- Holds the vertical shaft of a small swivelling robot column under a 2 mm steel deck. Datum: column axis, z = 0 at the deck's top. Angles run anticlockwise, seen from above, from x, which points to the machine's right.
- Deck: hole 58.3 mm; four 5.5 mm holes on radius 34, at 20, 110, 200 and 290 degrees. The screw at 110 degrees is also the swivel's end stop.
- Two 6005 bearings (25 x 47 x 12), fitted from below. The upper one's top is at z = -8, the lower one's underside at -60. A loose ring spaces them.
- Shaft: flange 52 mm across, underside at z = -2.5; below it 30 mm across down to -8. Both turn.
- A 3 mm plate closes the lower end at z = -60, with four 4.5 mm holes on radius 28.3, at 0, 90, 180 and 270 degrees. It clamps the bearings' outer rings and carries the drive motor.
- Worst load: 66 N upward, 134 mm from the axis.
- Room: radius 42 down to z = -18, radius 50 below that.
- Indoors, dry. 150 a year.

The tilting load is 66 x 134 = 8.8 N m, or 221 N on each bearing at 40 mm spacing. What matters is that both seats line up. I turn them as one straight 47 H7 bore, 52 mm long, open below. It ends at a lip with a 41 mm opening, which takes the upper outer ring.

Shim rings 37 x 47 go between the lower outer ring and the plate, so that the plate is sure to clamp the outer rings. The bore is just as long as the nominal stack, 12 + 28 + 12 = 52 mm, but each bearing may be 0.12 mm narrower, which without shims would leave the column up to 0.24 mm of end play. The fitter measures how deep the lower ring lies and chooses 0.1, 0.2 or 0.3 mm of shim, so that the stack stands proud of the housing, by 0.1 mm at most.

Aluminium 6061 bar turns quickly and is stiff enough at these wall thicknesses. A 58 mm spigot centres the housing in the deck and stays 0.2 mm below its surface. The 54 mm recess inside clears the shaft's flange by 1 mm all round and 2 mm below.

The top flange is 80 mm across and 16 mm thick, so the M5 threads, 9.5 mm deep, stay blind. The body is 66 mm across. That leaves a 9.5 mm wall, with the plate's M4 threads in its middle.

The model, in CadQuery:

```python
"""Bearing housing. Hangs under the deck. Both bearings go in from below, up to the lip"""

import math
import cadquery as cq

UP = (0, 0, 1)
DOWN = (0, 0, -1)
DECK_T = 2
LEAD_IN = 0.5  # chamfer of bores, spigots and shaft ends
PITCH = {2: 0.4, 2.5: 0.45, 3: 0.5, 4: 0.7, 5: 0.8}  # ISO coarse threads
SWIVEL_RANGE = [-50, 190]
BEARING_D = 47
BEARING_W = 12
BEARING_TOP, BEARING_SPAN = -8, 40
HOUSING_END = BEARING_TOP - BEARING_SPAN - BEARING_W
HOUSING_D, HOUSING_FLANGE, HOUSING_FLANGE_T, HOUSING_PILOT, HOUSING_LIP = 66, 80, 16, 58, 41
HOUSING_BOLT_R, PLATE_BOLT_R, HOUSING_THREAD_L, PLATE_THREAD_L = 34, 28.3, 9.5, 9
SHAFT_FLANGE = 52
POSE = -140  # where the arm points
STOP_ANGLE = POSE + sum(SWIVEL_RANGE) / 2 + 180


def polar(r, angle):
    return r * math.cos(math.radians(angle)), r * math.sin(math.radians(angle))


def turned(*outline):
    """A body of revolution about z, from (diameter, z) corners."""
    points = [(d / 2, z) for d, z in outline]
    return cq.Workplane("XZ").polyline(points).close().revolve(360, (0, 0), (0, 1))


def tapped(m, depth, way, z, points):
    """Blind threads into the face at z that looks that way, drilled three pitches deeper."""
    drill = m - PITCH[m]
    drill_end = depth + 3 * PITCH[m]
    hole = turned((0, 0), (m, 0), (m, -depth), (drill, -depth), (drill, -drill_end),
                  (0, -drill_end - 0.3 * drill)).val()  # ends in the drill's point
    face = cq.Plane(origin=(0, 0, z), xDir=(1, 0, 0), normal=way)
    places = [face.toLocalCoords(cq.Vector(x, y, z)).toTuple() for x, y in points]
    return cq.Workplane(face).pushPoints(places).eachpoint(lambda loc: hole.moved(loc), True)


HOUSING_BOLTS = [polar(HOUSING_BOLT_R, STOP_ANGLE + 90 * k) for k in range(4)]  # the first is the swivel's stop
PLATE_BOLTS = [polar(PLATE_BOLT_R, 90 * k) for k in range(4)]

well, flange_end = SHAFT_FLANGE + 2, -DECK_T - HOUSING_FLANGE_T
housing = turned(
    (well, -0.2),
    (HOUSING_PILOT - 2 * LEAD_IN, -0.2), (HOUSING_PILOT, -0.2 - LEAD_IN),
    (HOUSING_PILOT, -DECK_T),
    (HOUSING_FLANGE - 2 * LEAD_IN, -DECK_T), (HOUSING_FLANGE, -DECK_T - LEAD_IN),
    (HOUSING_FLANGE, flange_end + LEAD_IN), (HOUSING_FLANGE - 2 * LEAD_IN, flange_end),
    (HOUSING_D, flange_end),
    (HOUSING_D, HOUSING_END + LEAD_IN), (HOUSING_D - 2 * LEAD_IN, HOUSING_END),
    (BEARING_D + 2 * LEAD_IN, HOUSING_END), (BEARING_D, HOUSING_END + LEAD_IN),
    (BEARING_D, BEARING_TOP),  # 6005 seat, H7; shims below the lower outer ring make the stack stand proud
    (HOUSING_LIP, BEARING_TOP), (HOUSING_LIP, -4.5), (well, -4.5),
)
housing = housing.cut(tapped(5, HOUSING_THREAD_L, UP, -DECK_T, HOUSING_BOLTS))
housing = housing.cut(tapped(4, PLATE_THREAD_L, DOWN, HOUSING_END, PLATE_BOLTS))

result = housing
```
